Two of these stand on a yoke plate and carry a tilting cradle between them. Heights are from the yoke plate's underside.

- Tilt axis at 216 mm, equal on both within a few hundredths.
- Yoke plate end: 70 mm wide, 15 mm thick. At 7.5 mm height it has two M6 threads 26 mm apart and two 4 mm dowels 56 mm apart.
- Corner brackets behind: M6 threads at 22 and 45 mm height, 26 mm either side of centre.
- Outer face: on one upright a 96 mm square adapter plate, on the other a 70 mm square cap. Both have a 42 mm spigot 2.5 mm long and M5 screws 54 mm apart across, 46 mm in height.
- One upright also holds a 42 × 12 mm ball bearing that must slide endways; a 34 mm boss turns in the other.
- Stall torque about the axis: 22 N m.
- Yearly need: 80.

One part serves both sides, because a single 42 mm through bore does every job: it centres the adapter or cap, lets the bearing slide, and clears the 34 mm boss by 4 mm all round.

It is 6061 plate, 70 × 265 × 20 mm. The 20 mm takes the 12 mm bearing and the 2.5 mm spigot with room for endwise float. Width matches the yoke plate. The head rises 49 mm above the axis, just enough to back the adapter to its top edge. The foot is weakest across the upper bracket holes and the cable hole, and there stall torque bends it by only 22,000 / 9,100 = 2.4 MPa.

Equal axis height matters most, so the dowel holes and the bore are finished in one set-up. One dowel has a round hole, the other a slot.

The M6 heads are sunk 10 mm from outside, and the M5 threads go through. There is a 20 mm cable hole 42 mm above the foot.

CAD program (build123d, mm):

```python
"""Upright. The origin is on the tilt axis, in the face that meets the yoke plate; Y points up and Z outward, so the yoke plate's underside is at Y = -216.

Large and Small describe the product's turntable stages. This part takes only Large.top from them, the height of the table that carries the yoke plate.
"""

import math
from collections import namedtuple
from build123d import *

EDGE = 0.8  # chamfer on outer edges
LEAD_IN = 0.5  # chamfer on seats and spigots
PRESS = 0.006  # k5: on the diameter of a journal that a ball bearing is pressed on
NIP = 0.2  # a clamp ring meets its bearing this much before its seat; 0.04 is left with the narrowest bearing in the deepest seat
Thread = namedtuple("Thread", "pitch core clear counterbore head key")  # ISO 261, ISO 273, DIN 974, ISO 4762
METRIC = {2: Thread(0.4, 1.6, 2.4, 4.3, 3.8, 1.5), 2.5: Thread(0.45, 2.05, 2.9, 5, 4.5, 2), 3: Thread(0.5, 2.5, 3.4, 6.5, 5.5, 2.5),
          4: Thread(0.7, 3.3, 4.5, 8, 7, 3), 5: Thread(0.8, 4.2, 5.5, 10, 8.5, 4), 6: Thread(1, 5, 6.6, 11, 10, 5)}
SUNK_HEAD = 2.24  # ISO 10642: head diameter over thread diameter
DOWEL_D = 4
DOWEL_HOLE = 6.2
DOWEL_SLOT = 1.5
TEETH = 180
RIM = 0.2
TABLE_GAP = 0.5
FLAG_T, FLAG_PLAY, FLAG_SCREWS = 4, 0.4, (0, 110, 230)  # the uneven screws let the ring go on one way only
BOARD_T = 1.6
BOARD_SCREWS = 25
ROOM, ROOM_FLOOR, WIRE_HOLE = (19, 12), 6, 11  # the room for the board's parts in the motor bracket
BLOCK_SCREW_X = 15.5
BLOCK_SCREWS = 7
DSUB_X = -4.5
KNOB_DISC = 7


class Large:
    """The 200 mm stage. Z is the table's axis, from the housing's underside; the worm lies along Y, with the motor at -Y."""
    name = "Azimuth"
    half, height, corner = 100, 55, 32
    side, front_corner, rear_corner = 85, 25, 13  # the face that takes the worm carrier, and its two cut corners
    bolts, bolt_sink = 150, 38
    dowels = 160
    table_d, face_d, top, bore, ticks = 200, 190, 75, 90, 360
    grid = 25  # of the table's M6 holes
    hub_d, spigot_d, relief_d, relief_hub, relief_h = 122, 96, 186, 126, 7
    table_screw, table_screw_l, table_pcd, table_start, table_sink = 6, 20, 106, 0, 24
    cavity_d, under_d, window = 186, 127, 82
    bearing, bearing_z = (110, 135, 12), 5.5  # crossed roller bearing RB11012
    outer_ring, outer_pcd, outer_screw, outer_screw_l = (127, 162, 4), 146, 4, 12
    inner_ring, inner_pcd, inner_screw, inner_screw_l, inner_sunk = (90, 117, 4), 101, 3, 10, True
    screws = 8  # in each ring
    shoulder_d, flange_d, flange_t = 118, 140, 6
    wheel_pcd, wheel_screw, wheel_screw_l, wheel_sink = 131, 4, 12, 0
    module, face, web_d, web_h, flag_r = 1, 10, 156, 3, 84
    flag_d, board_pad, wall_cut = 176, 4.5, 12  # the field at the Hall latch is 25 mT, and turns over at 14 mT a degree
    worm_d, worm_l, worm_z, collar_d = 15, 30, 27.5, 11
    worm_bearing, far_fit = (8, 19, 6), PRESS  # 719/8 AC, face to face: each bears 1500 N of thrust, and a stall gives 720
    far, near, worm_end = 28, -40, -91  # the worm's two shoulders and its driven end, which stops short of the coupling's flexing element
    mouth, nut_d, nut_thread, nut_pins, nut_pin_d, neck_d, neck_l = -60, 20, 10, 15.5, 2, 12, 17
    carrier_x, carrier_end, carrier_corner, carrier_gap = 110, 76, 14, 0.5
    wheel_slots, wheel_slot_w, wheel_slot_z = ((72, 87.2), (56, 93)), 26, 33  # length and floor of each step
    pull_y, push_y, adjust_z, guide_y, guide_z = 54, 45, (7, 48), 25, 9
    coupling_d, coupling_l, coupling_y = 30, 30, -78.5
    motor_y, motor_w, motor_l, motor_holes, pilot_d, shaft_d, shaft_l = -123, 57, 98, 47.14, 38.1, 6.35, 24  # NEMA 23
    motor_flange = 5
    bracket_x, bracket_z, plate_t, plate_size, plate_r = (-30, 54), (0, 55), 12, (57, 55), 2
    bracket_screw, bracket_screw_l, bracket_sink, bracket_screws = 6, 20, 11, [(-19, 8), (43, 8), (-19, 47), (43, 47)]
    block_x, block_z, sight_y, sight_d, pipe_l = 9, 31, -112, 4, 20
    bracket_dowels = [(32, 8), (-8, 8)]
    knob_d, knob_hub, knob_l, knob_bore, knob_gap = 32, 18, 19, 13, 4
    rated, peak = 30, 65  # N m at the table


class Small:
    """The 100 mm stage of pitch and roll, in the same frame."""
    name = "Stage"
    half, height, corner = 49, 35, 7
    side, notch_x, notch_r = 60, 36, 5.5  # the worm's side, and the notch that holds the coupling
    bolts, bolt_sink = 84, 25
    dowels = 84
    side_holes, side_holes_z = 64, (10, 24.5)
    table_d, face_d, top, bore, ticks = 100, 92, 48, 30, 180
    grid, small_holes = 12.5, 35  # of the table's M4 holes, and the square of its M3 holes
    hub_d, spigot_d = 72, 38
    table_screw, table_screw_l, table_pcd, table_start, table_sink = 4, 14, 63, 45, 4.4  # DIN 974: the heads lie under the mounting face
    cavity_d, under_d = 93, 58
    bearing, bearing_z = (40, 65, 10), 6  # crossed roller bearing RB4010
    outer_ring, outer_pcd, outer_screw, outer_screw_l = (58, 85, 3), 73, 3, 8
    inner_ring, inner_pcd, inner_screw, inner_screw_l, inner_sunk = (30.4, 47, 3), 35.2, 2.5, 8, False
    screws = 6  # in each ring
    shoulder_d, flange_d, flange_t = 48, 72, 5.5
    wheel_pcd, wheel_screw, wheel_screw_l, wheel_sink = 60, 3, 8, 3.2
    module, face, web_d, web_h, flag_r = 0.5, 7, 72, 1, 40
    flag_d, board_pad, wall_cut = 87, 0, 7  # the field at the Hall latch is 65 mT, and turns over at 37 mT a degree
    worm_d, worm_l, worm_z, collar_d = 10, 16, 25, 7.4
    worm_bearing, far_fit = (5, 13, 4), -0.004  # 719/5 AC, face to face: each bears 900 N of thrust, and a stall gives 490
    far, near, worm_end = 21, -21, -47
    mouth, nut_d, nut_thread, nut_pins, nut_pin_d, neck_d, neck_l = -33, 14, 5, 9.2, 1.5, 0, 0
    sleeve_d, sleeve_end, eccentric, spanner_slot = 17, 34, 0.3, (3, 1.5)  # with the drive off, 8 degrees of turn close the mesh, and at 25 the thread bottoms
    lock_y, lock_groove = 30, (15, 4.15)  # the lock screw bears in a groove of the sleeve's solid end; its key passes beside the crossbar
    coupling_d, coupling_l, coupling_y = 25, 24, -36
    motor_y, motor_w, motor_l, motor_holes, pilot_d, shaft_d, shaft_l = -67, 42.3, 56, 31, 22, 5, 18  # NEMA 17
    motor_cap = 8.5
    bracket_x, bracket_z, plate_t, plate_size, plate_r = (-28, 28), (6, 34), 4.5, (42, 42), 4
    bracket_screw, bracket_screw_l, bracket_sink, bracket_screws = 4, 16, 10, [(-21, 12), (21, 12)]
    block_x, block_z, sight_y, sight_d, pipe_l = 0, 25, -53.5, 2.5, 5.5
    bracket_dowels = [(13, 11), (-13, 11)]
    knob_d, knob_hub, knob_l, knob_bore, knob_gap = 24, 13, 14, 14, 1
    rated, peak = 8, 22  # N m at the table


for s in (Large, Small):
    s.wheel_d = TEETH * s.module
    s.centres = (s.wheel_d + s.worm_d) / 2
    s.rim_d = s.wheel_d + 2 * (1 + RIM) * s.module
    s.throat_r = s.worm_d / 2 - s.module
    s.lead = math.pi * s.module
    s.lead_angle = math.degrees(math.atan(s.module / s.worm_d))  # under 5 degrees: the worm holds without power
    s.bearing_top = s.bearing_z + s.bearing[2]
    s.floor = s.bearing_top - NIP
    s.wheel_top = s.worm_z + s.face / 2
    s.flange_top = s.wheel_top + s.flange_t
    s.rim_z = s.height + TABLE_GAP
    s.nut_y = s.near - s.worm_bearing[2]
    s.nut_l = s.nut_y - s.mouth
    s.seat_depth = s.far + s.worm_bearing[2] - s.mouth
    s.ring_relief = s.worm_bearing[1] - 2  # shoulders bear on the outer rings only
    s.bracket_t = -s.motor_y - s.half
    s.nut_nose = s.worm_bearing[1] - 0.4
    s.board_y = s.board_pad - s.half
    s.flag = (s.flange_d + FLAG_PLAY, s.flag_d, FLAG_T)
    s.flag_angle = math.degrees(math.atan2(s.board_y + BOARD_T, s.block_x))  # the strips' seam faces the Hall latch at home
    s.journal, s.far_journal = s.worm_bearing[0] + PRESS, s.worm_bearing[0] + s.far_fit
    s.dowel_points = [(x, -s.half, z) for x, z in s.bracket_dowels]
    s.bracket_slot = (s.dowel_points[1], "+X", "+Y")
    s.dowel_slot = ((0, -s.dowels / 2, 0), "+Y", "+Z")
    s.flat = s.shaft_d / 2 - 0.5
BASE_T = 25
AXIS_Z = 316  # the tilt axis, above the bench; the yoke plate's underside is at YOKE_Z
YOKE_Z = BASE_T + Large.top
YOKE_T = 15
YOKE_DOWELS, END_SCREWS, END_DOWELS = 130, 26, 56
UPRIGHT_W, UPRIGHT_T, UPRIGHT_HEAD, UPRIGHT_R, UPRIGHT_SINK = 70, 20, 49, 8, 10
UPRIGHT_FOOT = YOKE_Z - AXIS_Z
UPRIGHT_SLOT = ((-END_DOWELS / 2, UPRIGHT_FOOT + YOKE_T / 2, 0), "+X", "+Z")
CABLE_HOLE_D, CABLE_HOLE_Z = 20, 42
SEAT_SCREWS = (54, 46)  # the M5 pattern that takes an adapter plate or the idler cap
BRACKET_W = 18
BRACKET_ACROSS = (7, 30)
BRACKET_Y = (UPRIGHT_W - BRACKET_W) / 2
IDLER_BEARING = (20, 42, 12)  # 6004, free to float in the upright
SEAT_D = IDLER_BEARING[1]
WAYS = {"+X": (1, 0, 0), "-X": (-1, 0, 0), "+Y": (0, 1, 0), "-Y": (0, -1, 0), "+Z": (0, 0, 1), "-Z": (0, 0, -1)}
Holes = namedtuple("Holes", "way points d depth through tap thread head sink cone reamed", defaults=(False, 0, 0, 0, 0, False, False))


def tapped(way, points, m, thread, through=False):
    """Blind holes are drilled three pitches deeper than their thread."""
    return Holes(way, points, METRIC[m].core, thread + (0 if through else 3 * METRIC[m].pitch), through, m, thread)


def cleared(way, points, m, depth, sink=0):
    return Holes(way, points, METRIC[m].clear, depth, True, head=METRIC[m].counterbore if sink else 0, sink=sink)


def countersunk(way, points, m, depth):
    return Holes(way, points, METRIC[m].clear, depth, True, head=SUNK_HEAD * m, cone=True)


def dowelled(way, points):
    return Holes(way, points, DOWEL_D, DOWEL_HOLE, reamed=True)


def polar(r, angle):
    return r * math.cos(math.radians(angle)), r * math.sin(math.radians(angle))


def circle_of(count, pcd, z, start=0):
    return [(*polar(pcd / 2, start + 360 * k / count), z) for k in range(count)]


def corners(length, width, z):
    return [(i * length / 2, j * width / 2, z) for i, j in ((1, 1), (-1, 1), (-1, -1), (1, -1))]


def all_round(points, z):
    """The points, repeated every quarter turn."""
    return [(x * c - y * n, x * n + y * c, z) for c, n in ((1, 0), (0, 1), (-1, 0), (0, -1)) for x, y in points]


def adjusters(x, y):
    return [(x, j * y, z) for z in Large.adjust_z for j in (-1, 1)]


for s in (Large, Small):
    s.housing_holes = {
        "clamp ring": tapped("+Z", circle_of(s.screws, s.outer_pcd, s.floor), s.outer_screw, s.outer_screw_l - s.outer_ring[2] + 2),
        "motor bracket": tapped("-Y", [(x, -s.half, z) for x, z in s.bracket_screws], s.bracket_screw, s.bracket_screw + 6),
        "bracket dowels": dowelled("-Y", s.dowel_points[:1])}
    s.spindle_holes = {
        "wheel": cleared("+Z", circle_of(s.screws, s.wheel_pcd, s.flange_top), s.wheel_screw, s.flange_t, s.wheel_sink),
        "table": tapped("+Z", circle_of(4, s.table_pcd, s.flange_top, s.table_start), s.table_screw, *((10, False) if s is Large else (s.flange_t, True))),
        "clamp ring": tapped("-Z", circle_of(s.screws, s.inner_pcd, s.bearing_z + NIP), s.inner_screw, 7)}
    s.wheel_holes = {
        "spindle": tapped("+Z", circle_of(s.screws, s.wheel_pcd, s.face / 2), s.wheel_screw, s.face - s.web_h, True),
        "flag": tapped("+Z", [(*polar(s.flag_r, s.flag_angle + turn), s.face / 2) for turn in FLAG_SCREWS], 2, s.face, True)}
    s.outer_ring_holes = {"housing": countersunk("+Z", circle_of(s.screws, s.outer_pcd, s.outer_ring[2]), s.outer_screw, s.outer_ring[2])}
    s.inner_ring_holes = {"spindle": (countersunk if s.inner_sunk else cleared)("+Z", circle_of(s.screws, s.inner_pcd, s.inner_ring[2]), s.inner_screw, s.inner_ring[2])}
    s.table_holes = {"spindle": cleared("+Z", circle_of(4, s.table_pcd, s.top, s.table_start), s.table_screw, s.top - s.flange_top, s.table_sink)}
    s.flag_holes = {"wheel": cleared("+Z", [(*polar(s.flag_r, turn), FLAG_T) for turn in FLAG_SCREWS], 2, FLAG_T)}
    s.nut_holes = {"pin spanner": Holes("-Z", circle_of(2, s.nut_pins, 0), s.nut_pin_d, 2.5)}
    s.motor_points = [(s.centres + x, s.motor_y + s.plate_t, s.worm_z + z) for x, z, _ in corners(s.motor_holes, s.motor_holes, 0)]
    s.bracket_holes = {
        "housing": cleared("-Y", [(x, s.motor_y, z) for x, z in s.bracket_screws], s.bracket_screw, s.bracket_t, s.bracket_sink),
        "motor": tapped("+Y", s.motor_points, 4, s.plate_t, True) if s is Large else countersunk("+Y", s.motor_points, 3, s.plate_t),
        "connector block": tapped("-Y", [(s.block_x + BLOCK_SCREW_X, s.motor_y, s.block_z + j * BLOCK_SCREWS / 2) for j in (-1, 1)], 2.5, 6),
        "sensor board": tapped("+Y", [(s.block_x + i * BOARD_SCREWS / 2, s.board_y, s.block_z) for i in (-1, 1)], 2.5, 5.5),
        "housing dowels": dowelled("+Y", s.dowel_points),
        "sensor leads": Holes("-Y", [(s.block_x + DSUB_X / 2, s.motor_y, s.block_z)], WIRE_HOLE, ROOM_FLOOR, True),
        "home lamp": Holes("+Z", [(s.block_x, s.sight_y, s.bracket_z[1])], s.sight_d, s.bracket_z[1] - s.block_z - ROOM[1] / 2, True)}
    s.knob_holes = {"set screw": tapped("+X", [(s.knob_hub / 2, 0, (KNOB_DISC - s.knob_l) / 2)], 3, s.knob_hub / 2 - s.flat, True)}
YOKE_RING = [(2 * Large.grid, -Large.grid), (2 * Large.grid, Large.grid)]
Large.housing_holes |= {
    "base plate": cleared("+Z", corners(Large.bolts, Large.bolts, Large.height), 6, Large.height, Large.bolt_sink),
    "carrier": tapped("+X", adjusters(Large.side, Large.pull_y), 4, 12),
    "carrier guides": dowelled("+X", [(Large.side, j * Large.guide_y, Large.guide_z) for j in (-1, 1)]),
    "base dowels": dowelled("-Z", circle_of(1, Large.dowels, 0, 90))}
Large.table_holes |= {
    "yoke plate": tapped("+Z", all_round(YOKE_RING, Large.top), 6, 13.5),
    "mounting grid": tapped("+Z", all_round([(i * Large.grid, j * Large.grid) for i, j in ((3, -1), (3, 0), (3, 1), (2, 1.5), (1.5, 1.5), (2, 2), (1.5, 2))], Large.top), 6, 6),
    "yoke dowels": dowelled("+Z", circle_of(2, YOKE_DOWELS, Large.top))}
Small.housing_holes |= {
    "adapter plate": cleared("+Z", corners(Small.bolts, Small.bolts, Small.height)[:3], 5, Small.height, Small.bolt_sink),
    "side mounting": tapped("+Y", [(i * Small.side_holes / 2, Small.half, z) for z in Small.side_holes_z for i in (-1, 1)], 4, 7),
    "sleeve lock": tapped("-Z", [(Small.centres, Small.lock_y, 0)], 4, Small.worm_z - Small.sleeve_d / 2, True)._replace(head=5, sink=6),
    "adapter dowels": dowelled("-Z", circle_of(1, Small.dowels, 0, 90))}
Small.table_holes |= {
    "payload M4": tapped("+Z", all_round([(2 * Small.grid, j * Small.grid) for j in (-1, 0, 1)], Small.top), 4, 9.5),
    "payload M3": tapped("+Z", corners(Small.small_holes, Small.small_holes, Small.top), 3, 6)}
UPRIGHT_HOLES = {
    "adapter or cap": tapped("+Z", corners(*SEAT_SCREWS, UPRIGHT_T), 5, UPRIGHT_T, True),
    "foot": cleared("+Z", [(i * END_SCREWS / 2, UPRIGHT_FOOT + YOKE_T / 2, UPRIGHT_T) for i in (-1, 1)]
                    + [(i * BRACKET_Y, UPRIGHT_FOOT + YOKE_T + y, UPRIGHT_T) for y in BRACKET_ACROSS for i in (-1, 1)], 6, UPRIGHT_T, UPRIGHT_SINK),
    "foot dowels": dowelled("-Z", [(END_DOWELS / 2, UPRIGHT_FOOT + YOKE_T / 2, 0)])}  # the second enters UPRIGHT_SLOT


def half_section(outline):
    """The (radius, z) corners of a turned outline, with its chamfers cut."""
    points, section = [Vector(p[0] / 2, p[1]) for p in outline], []
    for k, here in enumerate(points):
        beside = (points[k - 1], points[(k + 1) % len(points)])
        section += [here + (other - here).normalized() * outline[k][2] for other in beside] if len(outline[k]) == 3 else [here]
    return [(p.X, p.Y) for p in section]


def turned(outline):
    with BuildSketch(Plane.XZ) as section:
        Polygon(*half_section(outline), align=None)
    return section.sketch


def drill(patterns):
    """Cuts hole patterns into the part being built."""
    for h in patterns.values():
        with Locations(*[Plane(p, z_dir=WAYS[h.way]) for p in h.points]):
            if h.cone:
                CounterSinkHole(h.d / 2, h.head / 2, h.depth, 90)
            elif h.head:
                CounterBoreHole(h.d / 2, h.head / 2, h.sink, h.depth)
            else:
                Hole(h.d / 2, h.depth)
            if h.tap:
                Hole(h.tap / 2, h.thread)
            if h.reamed:
                Hole(h.d / 2 - 0.1, h.depth + 1)


def bore(d, top, bottom, lead_ins=(True, False)):
    """Cuts a bore about Z, with a lead-in at its top, its bottom or both."""
    upper = [(d, top - LEAD_IN), (d + 2 * LEAD_IN, top)] if lead_ins[0] else [(d, top)]
    lower = [(d + 2 * LEAD_IN, bottom), (d, bottom + LEAD_IN)] if lead_ins[1] else [(d, bottom)]
    revolve(turned([(0, bottom), *lower, *upper, (0, top)]), Axis.Z, mode=Mode.SUBTRACT)


def dowel_slot(at, along, into):
    """Cuts a short slot that points at the other dowel."""
    with BuildSketch(Plane(at, x_dir=WAYS[along], z_dir=WAYS[into])) as slot:
        SlotCenterToCenter(DOWEL_SLOT, DOWEL_D)
    extrude(slot.sketch, DOWEL_HOLE, mode=Mode.SUBTRACT)


def rims(part, axis=Axis.Z):
    """The edges of a plate's two faces."""
    levels = part.edges().group_by(axis)
    return levels[0] + levels[-1]


def upright_plan():
    with BuildSketch() as plan:
        with Locations((0, UPRIGHT_FOOT)):
            Rectangle(UPRIGHT_W, UPRIGHT_HEAD - UPRIGHT_FOOT, align=(Align.CENTER, Align.MIN))
        fillet(plan.vertices().group_by(Axis.Y)[-1], UPRIGHT_R)
    return plan.sketch


with BuildPart() as upright:
    extrude(upright_plan(), UPRIGHT_T)
    with Locations((0, UPRIGHT_FOOT + CABLE_HOLE_Z)):
        Hole(CABLE_HOLE_D / 2)
    chamfer(rims(upright), EDGE)
    bore(SEAT_D, UPRIGHT_T, 0, (True, True))
    dowel_slot(*UPRIGHT_SLOT)
    drill(UPRIGHT_HOLES)

result = upright.part
```
